- Holds one of four carrying handles of a 66 kg site robot, inside its plastic shell, so that the shell carries none of the lift.
- Stands on a 10 mm aluminium base plate, flush with the plate's edge. The plate can be reached from below before the axles go on.
- The handle is a 24 mm steel bar with an M12 stud 18 long. It is level, points outward, and has its axis 107.7 above the plate. It ends 118 from the post's outer face.
- The shell's inner wall is 4 mm outside the plate's edge.
- Worst load: two handles carry everything for a moment, 325 N upward at the bar's end.
- 200 a year, outdoors.

The handle's pull tries to tip the post over, so the foot matters most. I mill a plain block from 6061 plate, 36 wide, 20 thick and 124 high. The M12 thread runs through the full 20 mm, and the bar's 24 mm shoulder has 6 mm of face to spare on each side.

At the thread the section is 36 − 12 = 24 mm wide. The moment is 325 N × 128 mm = 42 N m, and 42,000/(24 × 20²/6) gives 26 MPa, which is low for 6061-T6.

Two M6 threads, 20 mm apart in the lower edge, take screws from below. They lie 10 mm from the edge about which the post tips, so together they hold 325 × 138/10 = 4.5 kN, or 2.2 kN each. That is why the threads are 17 mm deep. The block needs no welding and no foot flange.

The model, in OpenSCAD:

```openscad
// Handle post. It stands on the base plate at y = 0 and y points up; the handle's axis runs along z.

$fn = 96;
eps = 0.01;

PITCH = 1;  // M6
HANDLE_Z = 228;
HANDLE_THREAD = 12;
FLANGE_D = 154;
AXLE_Z = FLANGE_D / 2;
PILLOW_BLOCK_H = 33.3;  // from the axles' axis up to the base plate's underside
PLATE = [644, 536, 10];
PLATE_Z = AXLE_Z + PILLOW_BLOCK_H;
PLATE_TOP = PLATE_Z + PLATE[2];
HANDLE_POST = [36, 20, 124];

module drilled(d, depth) {
    translate([0, 0, -depth])
        cylinder(d = d, h = depth + eps);
}

// A blind thread, drilled two pitches deeper.
module tapped(d, depth) {
    drilled(d, depth);
    drilled(d - PITCH, depth + 2 * PITCH);
}

difference() {
    translate([-HANDLE_POST[0] / 2, 0, -HANDLE_POST[1] / 2])
        cube([HANDLE_POST[0], HANDLE_POST[2], HANDLE_POST[1]]);
    translate([0, HANDLE_Z - PLATE_TOP, HANDLE_POST[1] / 2])
        drilled(HANDLE_THREAD, HANDLE_POST[1] + eps);
    for (x = [-10, 10])
        translate([x, 0, 0])
            rotate([90, 0, 0])
                tapped(6, 17);
}
```
